This part forms the lower front, floor, back and roof of a vacuum chamber. Full vacuum puts 0.1 MPa on it; the inside is wiped with ethanol.

Datum: x from the chamber's left face, y from its front, z from the bench.
- Floor underside z 50, back y 740, roof top z 940.
- Side walls' inner faces: x 6 and 1114.
- A sloping window plate joins the front at z 409 and the roof at y 105.
- Stiffeners are welded on at x 295, 560 and 825 (floor and roof), z 262, 508 and 742 (back) and z 375 (front, 50 wide).
- Front spigots, z 200: 208 mm at x 270 and 850, each with 12 mm ones 127 to either side.
- Back spigots: 42.5 mm at x 275, 560 and 845, z 132; 26 mm at x 295 and 825, z 851.

We make 150 a year. Our brake bends heavy plate no tighter than 1.5 times its thickness.

The largest bay is on the front, 294 mm clear between the floor and the stiffener at z 375. As a clamped strip in 6 mm plate it sees 0.1 x 294² / (2 x 6²) = 120 MPa, against about 210 at yield for 304. A 3 mm sheet would see over 480, so 6 mm it is. 304 also stands the ethanol.

I make all four panels from one laser-cut sheet with three bends. That leaves no corner seams between them to weld and leak-test along the 1108 mm length. The inside radius is 9 mm, the least our brake allows at this thickness, so the outside corners are 15.

Every port is cut in the flat, where the laser can place them all from one edge. Each hole is 0.2 mm larger than its spigot: enough to drop the fitting in, and close enough to locate it for welding.

The part in CadQuery (millimetres):

```python
"""Shell wrap. Lower front, floor, back and roof, bent from one sheet."""

from math import cos, radians, tan
import cadquery as cq

LENGTH, DEPTH, HEIGHT = 1120, 740, 890
WALL = 6  # under full vacuum the panels dish 2 mm at 150 MPa
BEND_R = 9  # the least for this plate
INSIDE_L = LENGTH - 2 * WALL
RIB = 50
WELD_GAP, STEP = 0.2, 2  # on the diameter: a fitting's play in the wall, and the shoulder that sets it square
FLOOR, ROOF, KNEE, SLOPE = RIB, RIB + HEIGHT, 410, 10  # the front leans back above the knee
BROW = (ROOF - KNEE) * tan(radians(SLOPE))  # y of the roof's front edge
MID = LENGTH / 2
SKID_X = (MID - 265, MID + 265)  # the roof ribs and the KF25 ports are in line with the skids
SEAT_T = 12
PORT_X, PORT_Z = (MID - 290, MID + 290), 200
COLLAR_D = 210
CAP_POST_X = 127
CAP_POST_PEG = 12
KF = {40: (55, 41.2, 44.5, 40, 42), 25: (40, 26.2, 28, 24, 28)}
BACK_KF40_X, BACK_KF40_Z, BACK_KF25_Z = (MID - 285, MID, MID + 285), 132, 851
ROOF_EDGE = BROW + SEAT_T * cos(radians(SLOPE))
BACK_PORTS = [(40, x, BACK_KF40_Z) for x in BACK_KF40_X] + [(25, x, BACK_KF25_Z) for x in SKID_X]
KF_HOLE = {size: KF[size][2] - STEP + WELD_GAP for size in KF}
BACK_HOLES = [(KF_HOLE[size], x, z) for size, x, z in BACK_PORTS]
FRONT_HOLES = [(d + WELD_GAP, x + off, PORT_Z) for x in PORT_X for d, off in ((CAP_POST_PEG, -CAP_POST_X), (COLLAR_D - STEP, 0), (CAP_POST_PEG, CAP_POST_X))]

knee = KNEE - WALL * tan(radians(SLOPE))

inside = (
    cq.Workplane("XY", origin=(WALL, WALL, FLOOR + WALL))
    .box(INSIDE_L, DEPTH - 2 * WALL, HEIGHT - 2 * WALL, centered=False)
    .edges("|X")
    .fillet(BEND_R)
)
# the sheet stops at the knee and at the roof's front edge
front_opening = cq.Workplane("XY", origin=(WALL, 0, knee)).box(INSIDE_L, ROOF_EDGE, ROOF - knee, centered=False)

wrap = (
    cq.Workplane("XY", origin=(WALL, 0, FLOOR))
    .box(INSIDE_L, DEPTH, HEIGHT, centered=False)
    .edges("|X")
    .fillet(BEND_R + WALL)
    .cut(inside)
    .cut(front_opening)
)

for y, holes in ((0, FRONT_HOLES), (DEPTH, BACK_HOLES)):
    for d, x, z in holes:
        wrap = wrap.cut(cq.Workplane("XZ", origin=(x, y, z)).circle(d / 2).extrude(1.5 * WALL, both=True))

result = wrap
```
